A small tracked robot needs a holder on its sloping nose for a drive camera and a lamp, both cylinders of 19 mm diameter and 22 mm length that must look level ahead. The nose face leans at 57 degrees to the floor and has four M3 threads, 84 mm apart up the slope and 56 across; from the centre of that pattern the camera's axis lies 15.2 mm higher and the lamp's 11.8 mm lower, with their front ends 0.6 and 18.6 mm further forward. Their rear ends reach up to 15 mm behind the nose face, through an upright opening in the nose, 24 mm wide and 51 high, with its round ends centred on the two axes. In front of them the holder carries a flat window plate of 90 x 40 x 2 mm, its long side up the slope: a black mask with a clear pane of 29 mm for each, so that the bar between the panes keeps the lamp's light out of the lens. The holder has to stand knocks and a hose; 50 are needed a year.

The two bores lie at a steep angle to the base. On a mill that means a tilted setup, while powder printing makes them at no extra cost and needs no tool for 50 a year. I choose PA12.

The body is 100 x 70 mm and 22 high. Two level bores of 19.4 mm take camera and lamp with room for glue, and 7.6 mm of nylon stays between them. The top has a recess of 91 x 41 mm, 3 deep, so the window plate lies 1 mm below the rim, where knocks miss it. The recess floor is 19 mm above the nose, and the camera's upper front edge reaches only about 14, so the glass stays clear of it.

The screw heads sit deep, 6 mm above the base. An M3 x 12 then has 6 mm of thread in the nose. Neutral-cure silicone under the base keeps the hose's water out of the nose's opening; anaerobic flange sealant wouldn't set between nylon and paint. Mask and panes are glued in all round, so that no water enters from the front. A 2.5 mm chamfer breaks the outer edge.

CAD program (CadQuery, mm):

```python
"""Visor. Holds the drive camera and its lamp level, each behind its own pane on the sloping nose.
Drawn flat on its base: the origin is the centre of the four screws on the nose face, x runs up the slope and z out of the nose.
NOSE_EYES gives the front ends of camera and lamp in the robot's frame, x to the rear and z up from the floor."""

import cadquery as cq

CLEAR = {2: 2.4, 3: 3.4, 4: 4.5, 5: 5.5, 6: 6.6, 8: 9}
HEAD = {2: 3.8, 3: 5.5, 4: 7, 5: 8.5, 6: 10, 8: 13}
AXLE_X = 335
AXLE_Z = 140
NOSE_R = 64
NOSE_SLOPE = 57
NOSE_FACE = (
    cq.Location((-AXLE_X, 0, AXLE_Z))
    * cq.Location((0, 0, 0), (0, 1, 0), -NOSE_SLOPE)
    * cq.Location((50, 0, NOSE_R))
)
VISOR_H = 22
VISOR_BOLTS = [(-42, -28), (-42, 28), (42, -28), (42, 28)]
NOSE_EYES = ((-362, 232), (-380, 205))

visor = (
    cq.Workplane("XY")
    .box(100, 70, VISOR_H, centered=(True, True, False))
    .edges("|Z")
    .fillet(6)
    .faces(">Z")
    .edges()
    .chamfer(2.5)
)

recess = (
    cq.Workplane("XY", origin=(0, 0, VISOR_H - 3))
    .rect(91, 41)
    .extrude(3)
    .edges("|Z")
    .fillet(5)
)
visor = visor.cut(recess)

visor = (
    visor.faces(">Z")
    .workplane(origin=(0, 0, VISOR_H))
    .pushPoints(VISOR_BOLTS)
    .cboreHole(CLEAR[3], HEAD[3] + 1, VISOR_H - 6)
)

level = NOSE_FACE.inverse
for x, z in NOSE_EYES:
    # level in the robot's frame, then laid into the visor's
    eye = cq.Workplane("YZ", origin=(x - 40, 0, z)).circle(19.4 / 2).extrude(90)
    visor = visor.cut(cq.Workplane(obj=eye.val().moved(level)))

result = visor
```
